Moving ±1.5 mm forward and back, this piece carries an insulating needle holder on two guide rods; 300 are wanted a year. Take the holder's rear face and its upright centre line as datum; heights count from a level 5.75 mm above the holder's foot, called the centre here. The rods are hardened pins, 3 mm across, fixed in this piece 3.5 mm above and 1.5 mm below the centre; the block they run in comes within 4 mm of the datum face. At centre height, 4.5 mm to one side, a spring 3.2 mm across presses forward with up to 18 N on a plane 2 mm behind the face, against an M2 cap screw whose head may stand 1.2 mm into the holder. An M1.6 keeper screw fastens 4.5 mm to the other side. The holder, 14 mm wide, has blind holes 2.5 mm across and 1.2 mm deep at −3.5 and +4.7 mm on the centre line, and M1.6 screws 4.4 mm either side at those heights.

At full rearward travel only 4 mm lie between holder and guide block, and the rods need most of that. The slide is a 2 mm plate, 14 x 13.5 mm, with a pad behind it that makes 4 mm in all. I mill it from 6061 and anodise it.

Both rod holes are reamed in one set-up, so the rods are parallel. They are 2.98 mm across for a press fit and 3 mm deep. The pad is 6.8 mm wide, which leaves 1.9 mm of metal beside each rod, but only 1.55 mm where the spring's seat comes nearest the lower one.

The spring's seat, 3.4 mm across, hollows the pad's flank down to the plate. On the front, a seat 1 mm deep takes half of the M2 head and leaves the rest to the holder. Spring and head press on the same 1 mm of metal from both sides, so the plate hardly bends.

Two pegs, 1 mm high, place the holder. The M1.6 threads run through the plate.

CAD program (FreeCAD, mm):

```python
"""Fine X slide, lying on its back: z = 0 is the holder's rear face, +Z points forward and +Y up."""

import FreeCAD as App
import Part
from FreeCAD import Vector

GAP = 0.2  # between faces that only pass each other
SLIP = 0.02  # on the diameter of a dowel or stub that is pushed in by hand
GRIP = 0.02  # a seat is reamed this much under the pin or ball that is pressed into it
LEAD_IN = 0.3
M2_CLEAR = 2.2
PILOT_UNDER, PILOT_PAST = 0.3, 0.6  # a pin's hole is first milled smaller and deeper than it is reamed, and the pin stops on the step; its end is flat, as a drill's point would break through the last 0.4
HEAD_H = 13.5
SIDE_W = 14
BACKING_T = 2
PAD_L, PAD_W = 4, 6.8  # holds the pressed rods, and fills the room between the holder's screws
ROD_D = 3
ROD_IN = 3
VEE_ROD_Y = 3.5
FLAT_ROD_Y = -1.5
EAR_X = 4.5
CUP_D = 3.4
FINE_X_SEAT = 1
HOLDER_SCREW_X = 4.4
HOLDER_ROWS = (-3.5, 4.7)
PEG_D, PEG_H = 2.5, 1  # two pegs of the backing place each holder, whatever its screws' preload
KEY_SEAT_D = 4
HOLDER_SCREWS = [(side * HOLDER_SCREW_X, y) for y in HOLDER_ROWS for side in (-1, 1)]
PEGS = [(0, y) for y in HOLDER_ROWS]
FINE_X_SCREW, KEEPER = (EAR_X, 0), (-EAR_X, 0)
RODS = [(0, VEE_ROD_Y), (0, FLAT_ROD_Y)]
FLANGE_PLAN = (-SIDE_W / 2, SIDE_W / 2, -HEAD_H / 2, HEAD_H / 2)
PAD_PLAN = (-PAD_W / 2, PAD_W / 2, -HEAD_H / 2, HEAD_H / 2)
WAYS = {"+Z": Vector(0, 0, 1), "-Z": Vector(0, 0, -1)}

# kind, d, depth, face, level, points
FINE_X_HOLES = [
    ("step", ROD_D - GRIP, ROD_IN, "-Z", -PAD_L, RODS),
    ("seat", CUP_D, PAD_L - BACKING_T, "-Z", -PAD_L, [FINE_X_SCREW]),  # hollows the pad's flank for the spring
    ("tap", 1.6, BACKING_T, "+Z", 0, [*HOLDER_SCREWS, KEEPER]),
    ("drill", M2_CLEAR, BACKING_T, "+Z", 0, [FINE_X_SCREW]),
    ("seat", KEY_SEAT_D, FINE_X_SEAT, "+Z", 0, [FINE_X_SCREW]),
]


def slab(plan, z0, z1):
    """A rectangle in plan, extruded from z0 to z1."""
    x0, x1, y0, y1 = plan
    return Part.makeBox(x1 - x0, y1 - y0, z1 - z0, Vector(x0, y0, z0))


def drill(body, table):
    for kind, d, depth, face, level, points in table:
        r = d / 2
        inward = WAYS[face] * -1
        for x, y in points:
            mouth = Vector(x, y, level)
            tools = [Part.makeCylinder(r, depth, mouth, inward)]
            if kind == "step":
                pilot_r = round(d - PILOT_UNDER, 1) / 2
                tools.append(Part.makeCylinder(pilot_r, depth + PILOT_PAST, mouth, inward))
                tools.append(Part.makeCone(r + LEAD_IN, r, LEAD_IN, mouth, inward))
            for tool in tools:
                body = body.cut(tool).removeSplitter()
    return body


def pegs(level):
    r = (PEG_D - SLIP) / 2
    shapes = []
    for x, y in PEGS:
        shapes.append(Part.makeCylinder(r, PEG_H - GAP, Vector(x, y, level)))
        shapes.append(Part.makeCone(r, r - GAP, GAP, Vector(x, y, level + PEG_H - GAP)))
    return shapes


slide = slab(FLANGE_PLAN, -BACKING_T, 0)
slide = slide.fuse(slab(PAD_PLAN, -PAD_L, -BACKING_T)).removeSplitter()
slide = slide.multiFuse(pegs(0)).removeSplitter()
slide = drill(slide, FINE_X_HOLES)

result = slide
Part.show(result)
```
